- Insulates one end face of a stator core and shapes the coil ends there. The same part serves both ends.
- Datum: the core's end face, z = 0, plus away from the core.
- Core: 74 bore, twelve teeth 13 wide, slots from 40.3 to their floors 54.3 from the axis, with mouths 3 wide; three 3 mm holes on a 114 circle, 120° apart, each on a tooth's centre line.
- Slot liners stand 3 out of each slot and must not creep further.
- Coils: 34 turns of 1.06 wire on each tooth, 41 to 53.5 from the axis along the tooth's centre line, up to 14.3 high.
- Housing bore beyond the core: 120. Rotor: 72.
- On one end a wire-guide ring sits on top, with a skirt 7 long, 114.2 inside, and a 4 mm key 75° from a tooth's centre line.
- Winding tension, then varnish and 130 °C.
- 12,000 a year.

Wire pulled tight over a square steel edge would cut its enamel, so each tooth gets a rounded saddle 13 mm wide, on which the first layer turns in a half circle. Twelve saddles, cheeks and stops in one piece call for moulding. I choose flame-retardant PA6 with 30% glass, which stays stiff under the winding's pull.

Inner cheeks 13 mm high keep the turns out of the bore. An outer fence 16 mm high stands above the 14.3 mm coils, so it can carry the guide ring, and a notch in it takes the ring's key. Using the notch at both ends keeps it to one mould.

A small stop over each slot's floor begins at z = 3.2 and leaves the liner 0.2 mm of play. The saddles are hollow from below, with sides 1.6 mm thick at the foot, like the base. At 118 mm the part clears the 120 mm bore by 1 mm all round.

The part in FreeCAD (millimetres):

```python
"""End insulator. z = 0 lies on the end of the stack. Each tooth has a hollow saddle between an inner cheek and the outer fence, and each slot a stop for its liner."""

import math
import FreeCAD as App
import Part
from FreeCAD import Vector

LEAD_IN = 0.5
DRAFT_OUT, DRAFT_IN = 0.8, 2.5
STATOR_BORE = 74
TEETH, TOOTH_W = 12, 13
SLOT_FROM, SLOT_TO, SLOT_MOUTH, SLOT_R, SHOE_R = 40.3, 54.3, 3, 0.8, 0.3
PEG_PCD = 114
PEG_D = 2.8
PEG_L = 3
LINER_OVER, LINER_PLAY = 3, 0.2  # the creepage path past each end of the stack, and the room to its stop
INSULATOR_D, INSULATOR_BORE, INSULATOR_T = 118, 75, 1.6
STOP_W, STOP_REACH, STOP_T = 3, 1, 1.6  # over each slot's floor, for the liner
SADDLE_H = LINER_OVER + LINER_PLAY + 0.2  # where its arch begins
CHEEK_FROM, CHEEK_TO, CHEEK_W, CHEEK_H = 37.8, 39.4, 16, 13
FENCE_D, FENCE_T, FENCE_H = 114.4, 2, 16
GUIDE_SKIRT, GUIDE_PLAY = 7, 0.1  # centres on the fence before the wires enter
GUIDE_KEY_W, GUIDE_KEY_TURN = 4, 75  # in a notch of the fence

Z = Vector(0, 0, 1)


def tan(degrees):
    return math.tan(math.radians(degrees))


def turned(point, degrees):
    c, s = math.cos(math.radians(degrees)), math.sin(math.radians(degrees))
    return (point[0] * c - point[1] * s, point[0] * s + point[1] * c)


def ring_of(point, count=4):
    return [turned(point, 360 * k / count) for k in range(count)]


PEG_HOLES = ring_of((0, -PEG_PCD / 2), 3)
HALF_SLOT = 180 / TEETH


def around(shape, start=0):
    """One copy of the shape per tooth."""
    return [shape.rotated(Vector(), Z, start + 360 * k / TEETH) for k in range(TEETH)]


def half_section(points):
    """A face in (radius, z), to be revolved."""
    corners = [Vector(r, 0, z) for r, z in points]
    return Part.Face(Part.makePolygon(corners + corners[:1]))


def drafted_block(length, width, height, draft):
    """A block centred on its base, whose sides lean inward by the draft."""
    x, y, inset = length / 2, width / 2, height * tan(draft)
    block = Part.makeWedge(-x, 0, -y, inset - y, inset - x, x, height, y, y - inset, x - inset)
    return block.rotated(Vector(), Vector(1, 0, 0), 90)


def rounded_rectangle(length, width, radius, z):
    x, y = length / 2 - radius, width / 2 - radius
    arcs = [Part.makeCircle(radius, Vector(cx, cy, z), Z, start, start + 90)
            for cx, cy, start in ((x, y, 0), (-x, y, 90), (-x, -y, 180), (x, -y, 270))]
    edges = []
    for k, arc in enumerate(arcs):
        edges += [Part.makeLine(arcs[k - 1].Vertexes[-1].Point, arc.Vertexes[0].Point), arc]
    return Part.Wire(edges)


def slot_half_width(radius):
    """Teeth have parallel sides, so a slot widens outward."""
    return radius * tan(HALF_SLOT) - TOOTH_W / 2 / math.cos(math.radians(HALF_SLOT))


def slot_corners():
    inner, outer = SLOT_FROM, SLOT_TO
    return [(inner, -slot_half_width(inner)), (outer, -slot_half_width(outer)), (outer, slot_half_width(outer)), (inner, slot_half_width(inner))]


def slot_cutter():
    """One slot with its mouth, along +x."""
    corners = [Vector(x, y, 0) for x, y in slot_corners()]
    slot = Part.Face(Part.makePolygon(corners + corners[:1])).extrude(Vector(0, 0, INSULATOR_T))
    for x, radius in ((SLOT_TO, SLOT_R), (SLOT_FROM, SHOE_R)):
        upright = [e for e in slot.Edges if e.BoundBox.ZLength > INSULATOR_T / 2 and abs(e.CenterOfMass.x - x) < 0.01]
        slot = slot.makeFillet(radius, upright)
    mouth = Part.makeBox(SLOT_FROM - STATOR_BORE / 2 + 3, SLOT_MOUTH, INSULATOR_T, Vector(STATOR_BORE / 2 - 2, -SLOT_MOUTH / 2, 0))
    return slot.fuse(mouth).removeSplitter()


fence, lean, stop = FENCE_D / 2, FENCE_H * tan(DRAFT_OUT), LINER_OVER + LINER_PLAY
arch = TOOTH_W / 2 - (SADDLE_H - INSULATOR_T) * tan(DRAFT_OUT)

# saddle
start = CHEEK_TO - 1
left, right = Vector(start, -arch, SADDLE_H), Vector(start, arch, SADDLE_H)
sides = Part.makePolygon([left, Vector(start, -TOOTH_W / 2, INSULATOR_T), Vector(start, TOOTH_W / 2, INSULATOR_T), right])
crown = Part.Arc(right, Vector(start, 0, SADDLE_H + arch), left).toShape()
saddle = Part.Face(Part.Wire(sides.Edges + [crown])).extrude(Vector(fence - CHEEK_TO, 0, 0))
cheek = drafted_block(CHEEK_TO - CHEEK_FROM, CHEEK_W, CHEEK_H - INSULATOR_T, DRAFT_OUT)
saddle = saddle.fuse(cheek.translated(Vector((CHEEK_FROM + CHEEK_TO) / 2, 0, INSULATOR_T))).removeSplitter()

# hollow
length, width, height = fence - FENCE_T - CHEEK_TO - 1, TOOTH_W - 2 * INSULATOR_T, SADDLE_H + arch - 3
inset = height * tan(4 * DRAFT_IN)
hollow = Part.makeLoft([rounded_rectangle(length, width, 2, 0),
                        rounded_rectangle(length - 2 * inset, width - 2 * inset, 2 - inset, height)], True, True)
hollow = hollow.translated(Vector((CHEEK_TO + fence - FENCE_T) / 2, 0, 0))

# liner stop
points = [(SLOT_TO, INSULATOR_T), (fence - 1, INSULATOR_T), (fence - 1, stop + STOP_T), (SLOT_TO - STOP_REACH + LEAD_IN, stop + STOP_T),
          (SLOT_TO - STOP_REACH, stop), (SLOT_TO - (stop - INSULATOR_T) * tan(DRAFT_OUT), stop)]
corners = [Vector(x, -STOP_W / 2, z) for x, z in points]
liner_stop = Part.Face(Part.makePolygon(corners + corners[:1])).extrude(Vector(0, STOP_W, 0))

# insulator
insulator = Part.makeCylinder(INSULATOR_D / 2, INSULATOR_T).cut(Part.makeCylinder(INSULATOR_BORE / 2, INSULATOR_T))
insulator = insulator.cut(around(slot_cutter(), HALF_SLOT))
wall = half_section([(fence - FENCE_T, 0), (fence, 0), (fence - lean, FENCE_H), (fence - FENCE_T + lean, FENCE_H)]).revolve(Vector(), Z, 360)
insulator = insulator.fuse(wall).removeSplitter()
insulator = insulator.multiFuse(around(saddle)).removeSplitter()
insulator = insulator.cut(around(hollow))
insulator = insulator.multiFuse(around(liner_stop, HALF_SLOT)).removeSplitter()

notch = drafted_block(2 * FENCE_T, GUIDE_KEY_W + 2 * GUIDE_PLAY, GUIDE_SKIRT + LEAD_IN, -DRAFT_OUT)
notch = notch.translated(Vector(fence - FENCE_T / 2, 0, FENCE_H - GUIDE_SKIRT - LEAD_IN))
insulator = insulator.cut(notch.rotated(Vector(), Z, GUIDE_KEY_TURN))

pegs = [Part.makeCone(PEG_D / 2, PEG_D / 2 - PEG_L * tan(DRAFT_IN), PEG_L, Vector(x, y, 0), Vector(0, 0, -1)) for x, y in PEG_HOLES]
insulator = insulator.multiFuse(pegs).removeSplitter()

result = insulator
Part.show(result)
```
